Two tail panels of a small aircraft stand in a V and plug onto carbon rods. This part holds both rods inside the tail cone and passes their load into the fuselage.

Datum: x aft from the nose, y right, z up from the thrust line (mm).

- Rods: 6 across, at x 962. Their axes rise at 43 degrees to each side from (y 0, z 5) and start 8 from that point.
- Panel load: 20 N on each, 150 out along the rod.
- Tail cone: inside about 70 wide, from z -33 to 37. The part is bonded to it.
- Longerons: two carbon rods, 4 across, at y ±17, z -16; they end here.
- Servo leads pass near y 0, z -6. Three motor leads pass at y 22, z -3 and must be tied just behind the part.
- It lies far behind the balance point, so every gram counts.
- 300 a year.

Two slanted blind sockets in a thin frame are awkward to drill but free to print, so this is one piece of PA12 from the powder printer.

The frame is 9 mm thick. That leaves 1.35 mm of nylon in front of and behind each 6.3 mm rod socket. Each rod is held over about 25 mm. A panel's 20 N acts some 130 mm from the middle of the socket, which makes 2.6 N m, or a couple of about 160 N with its forces 16 mm apart in the socket.

The rim follows the inside of the tail cone and spreads this load into the glue joint. The material stays where the rods run, as two arms that meet over the centre.

Below them one large window takes the servo and motor leads, and a 14 mm hole lightens the top. Both save mass far behind the balance point. The longerons end in 4.3 mm holes, which leave room for glue. A small hook on the rear face takes the cable tie for the motor leads.

The model, in OpenSCAD:

```openscad
// Tail frame.

$fn = 96;

eps = 0.01;
SIDES = [-1, 1];
BOND = 0.15;
PLAY = 2 * BOND;  // by which a printed seat is larger than what it takes
DRAFT = tan(2);  // the shells part on the centre plane
REAR_LONGERON = [17, -16];
LONGERON_D = 4;
TAIL_ANGLE = 43;
TAIL_Z = 5;
TAIL_ROD_X = 962;
TAIL_ROD_D = 6;
TAIL_ROD_START = 8;

// The fuselage's inside at the frame's narrower face
HALF = 35.01;
BOTTOM = -33.32;
TOP = 37.005;
MID = 1.707;  // height of the greatest width

x0 = TAIL_ROD_X - 4.5;
x1 = TAIL_ROD_X + 4.5;

// A box between two values on each axis.
module block(x, y, z) {
    translate([x[0], y[0], z[0]])
        cube([x[1] - x[0], y[1] - y[0], z[1] - z[0]]);
}

// An outline with rounded corners, both inner and outer.
module rounded(points, radius) {
    offset(r = radius) offset(r = -2 * radius) offset(delta = radius)
        polygon(points);
}

// The section of the fuselage, clockwise from the crown.
module bulkhead() {
    polygon([for (a = [0 : 2 : 358])
        let (high = cos(a) > 0 ? TOP - MID : MID - BOTTOM)
        [HALF * sin(a), MID + (high - DRAFT * HALF * abs(sin(a))) * cos(a)]]);
}

// Sketched across the fuselage: y, z
module outline() {
    difference() {
        bulkhead();
        rounded([[-30, -8], [-12, -8], [-10, -28], [10, -28], [12, -8],
                 [30, -8], [29, 16], [4, -2], [-4, -2], [-29, 16]], 2);
        translate([0, 25]) circle(d = 14);
        for (side = SIDES)
            translate([side * REAR_LONGERON[0], REAR_LONGERON[1]])
                circle(d = LONGERON_D + PLAY);
    }
}

// The seat of one tail rod, open at the skin.
module tail_rod_bore(side) {
    translate([TAIL_ROD_X, 0, TAIL_Z])
        rotate([side * TAIL_ANGLE, 0, 0])
            translate([0, side * TAIL_ROD_START, 0])
                rotate([-side * 90, 0, 0])
                    cylinder(d = TAIL_ROD_D + PLAY, h = 50 - TAIL_ROD_START);
}

union() {
    difference() {
        translate([x0, 0, 0])
            rotate([90, 0, 90])
                linear_extrude(x1 - x0) outline();
        for (side = SIDES) tail_rod_bore(side);
    }
    // a hook for the phase leads' tie
    block([x1 - eps, x1 + 8], [20, 25], [-10.5, -8]);
    block([x1 + 6.5, x1 + 8], [20, 25], [-12.5, -8]);
}
```
